A 44 kg vacuum pump stands on two parallel bars, each carried by two rubber feet. Design the bar; 6,000 are needed a year.

Measured from the middle between the feet:
- Feet: rubber buffers of 50 mm diameter, with an M8 thread facing up, at -168.5 and +168.5 mm.
- Pump body: flat underside from -24 to +76 mm, with M8 threads 16 mm deep at -2 and +38 mm.
- Load: the pump may be set down on one end, which puts 220 N on a single foot.
- Room: 400 mm long, 40 mm wide, 30 mm high. No screw may stick out below.
- Laboratory floor, occasional oil drips.

A stock steel box section, 35 × 25 × 2 mm, needs only sawing, drilling and powder coating. The weakest section is at the first body screw, 166.5 mm from the foot, with a bending moment of at most 220 N × 166.5 mm = 36,600 Nmm. With the holes taken out, about 1,030 mm³ of section modulus is left, so the stress is 36 N/mm². S235 carries that easily.

The body screws clamp only the upper wall. Their heads sit inside the section and go in through 16 mm holes in the lower wall, so nothing sticks out below and the tube isn't crushed.

The ends are mitred at 45°, with the long side of 370 mm at the bottom. This opens the tube straight above each foot hole, so the foot's screw and its key come in from above and clamp the lower wall.

CAD program (CadQuery, mm):

```python
"""Runner."""

import cadquery as cq

RUNNER_L, RUNNER_W, RUNNER_H, RUNNER_WALL, RUNNER_R = 370, 35, 25, 2, 3
RUNNER_MID = -76
RUNNER_SCREWS = (-78, -38)
FOOT_SPAN = 337

bore = (
    cq.Workplane("XY")
    .box(RUNNER_L, RUNNER_W - 2 * RUNNER_WALL, RUNNER_H - 2 * RUNNER_WALL)
    .edges("|X")
    .fillet(RUNNER_R - RUNNER_WALL)
)
mitre = (
    cq.Workplane("XZ")
    .polyline(
        [
            (-RUNNER_L / 2, -RUNNER_H / 2),
            (RUNNER_L / 2, -RUNNER_H / 2),
            (RUNNER_L / 2 - RUNNER_H, RUNNER_H / 2),
            (-RUNNER_L / 2 + RUNNER_H, RUNNER_H / 2),
        ]
    )
    .close()
    .extrude(RUNNER_W, both=True)
)

feet = [(-FOOT_SPAN / 2, 0), (FOOT_SPAN / 2, 0)]
screws = [(x - RUNNER_MID, 0) for x in RUNNER_SCREWS]
holes = cq.Workplane("XY").pushPoints(feet + screws).circle(4.5).extrude(RUNNER_H, both=True)
access = cq.Workplane("XY").pushPoints(screws).circle(8).extrude(-RUNNER_H)

result = (
    cq.Workplane("XY")
    .box(RUNNER_L, RUNNER_W, RUNNER_H)
    .edges("|X")
    .fillet(RUNNER_R)
    .cut(bore)
    .intersect(mitre)
    .cut(holes)
    .cut(access)
)
```
